Each airplane in a rental fleet carries a 30 x 40 mm adhesive number label on top of its nose, which depot staff peel off and renew between hires; on bare foam the surface tears away with it. This part is the ground for that label, on the foam front hatch, whose bedding face rises 5.5° towards the tail and offers a field 70 mm long and 66 mm wide about the centreline, with a recess that can follow whatever outline is chosen. Expect knocks, wet grass and an air stream of 25 m/s from the front, and a need of 3,000 a year.

The label needs a hard, flat face that glue can be peeled from, and the hatch needs something light. Plywood of 2 mm is light and holds together better than foam, though clean peeling from its varnished face is still to be tested. Bare, it would soak up water from wet grass, which raises the grain and loosens the label. Its top and edges therefore get two thin coats of clear varnish before it is glued in, and the underside stays bare for the glue. A laser cuts any outline from it without tooling.

The plate is 63 mm long. It starts in a rounded tip at the front, so no square corner faces the air stream or the grass, and widens to 61 mm at a straight rear edge. From 27 mm behind the tip it is at least 48 mm wide, which leaves a field of 36 x 48 mm for the 30 x 40 mm label.

It has no holes: the whole underside is glued to the foam, which spreads the pull of peeling over the plate's full area.

The model, in CadQuery:

```python
"""Nose plate."""

import cadquery as cq

PLY = 2
NOSE_PLATE = [(0, 0), (3, 8), (12, 17), (27, 24), (45, 28), (63, 30.5)]

edge = [(u, -v) for u, v in NOSE_PLATE[:0:-1]] + NOSE_PLATE

# top and edges are varnished, the underside stays bare for the glue
plate = cq.Workplane("XY").spline(edge).close().extrude(PLY)

result = plate
```
